A servo lies in an open-backed nylon cradle. This part closes the back and clamps the servo against the front wall, so that it cannot rock.
- Datum: centre of the servo's exposed side, which is 32.5 mm long and 26 mm wide overall. The end nearer the output axis is rounded off, so the flat face stops 5.7 mm short of that end.
- The cradle's four ears lie 0.6 mm below that face. They hold M2 inserts at ±15.05 along and ±16.2 across.
- The cradle is 37.5 mm long and 39.2 mm wide over its ears. Do not stand out beyond it.
- The servo's output axis runs across the face, 7.25 mm off centre. Its stall torque of 1.1 N m tries to lift one end of the servo out.
- It comes off for servo changes, with a hand driver.
- 10 a year.

The clamp comes from the 0.6 mm step. A flat plate rests on the servo before it reaches the ears, so tightening the four screws presses the servo home and takes up the print's tolerance.

The plate is 3 mm thick, in PA12 like the cradle, and is used as printed. It covers the full 37.5 × 39.2 mm, with corners chamfered 1 mm. The screws stand outside the servo's width, at ±16.2 mm, and within 5 mm of both ends of its flat face, where the stall torque pushes hardest.

The clearance holes are 2.4 mm. Each has a counterbore of 4.4 mm, 1 mm deep, which leaves 2 mm of nylon under the screw head. Between the ears both sides are cut back, to a waist of 32 mm.

CAD program (OpenSCAD, mm):

```openscad
/*
Cradle cover.

Origin: on the servo's output axis, midway across the servo. z runs along the servo to its output end, y across it,
and the cover's outside faces -x. The brief's datum lies at (-13, 0, -7.25).
*/

$fn = 96;

PRINT_PLAY = 0.2;  // at each face whose place a print sets
M2_CLEAR = 2.4;
M2_HEAD_BORE = 4.4;
SERVO_L = 32.5;
SERVO_W = 26;
SERVO_NOSE = 9;
CRADLE_WALL = 2.3;
CRADLE_MID = SERVO_NOSE - SERVO_L / 2;
CRADLE_HALF = SERVO_L / 2 + PRINT_PLAY + CRADLE_WALL;
CRADLE_EAR_Y = 16.2;
CRADLE_EAR_T = 4;
CRADLE_EAR_H = 7.4;
COVER_W = 39.2;
COVER_T = 3;
COVER_SINK = 1;
CLAMP_GAP = 0.6;  // the cover's screws clamp the servo to the front wall
CRADLE_BACK = CLAMP_GAP - SERVO_W / 2;
CRADLE_TAB_Y = 16;
EPS = 0.01;

module bore(d, depth) {
    translate([0, 0, -depth])
        cylinder(d = d, h = depth + EPS);
}

module cover_seats() {
    for (y = [-1, 1], z = [-1, 1])
        translate([CRADLE_BACK, y * CRADLE_EAR_Y, CRADLE_MID + z * (CRADLE_HALF - CRADLE_EAR_H / 2)])
            rotate([0, -90, 0])
                children();
}

module chamfered_rectangle(w, h, c) {
    hull() {
        square([w - 2 * c, h], center = true);
        square([w, h - 2 * c], center = true);
    }
}

module rounded_rectangle(w, h, r) {
    offset(r = r)
        square([w - 2 * r, h - 2 * r], center = true);
}

module plate() {
    difference() {
        translate([0, CRADLE_MID])
            chamfered_rectangle(COVER_W, 2 * CRADLE_HALF, 1);
        for (side = [-1, 1])
            translate([side * COVER_W / 2, -CRADLE_EAR_T])
                rounded_rectangle(COVER_W - 2 * CRADLE_TAB_Y, 2 * CRADLE_EAR_H, 1.5);
    }
}

module cover() {
    difference() {
        translate([-SERVO_W / 2 - COVER_T, 0, 0])
            rotate([90, 0, 90])
                linear_extrude(COVER_T)
                    plate();
        cover_seats()
            translate([0, 0, CLAMP_GAP + COVER_T]) {
                bore(M2_CLEAR, COVER_T + EPS);
                bore(M2_HEAD_BORE, COVER_SINK);
            }
    }
}

cover();
```
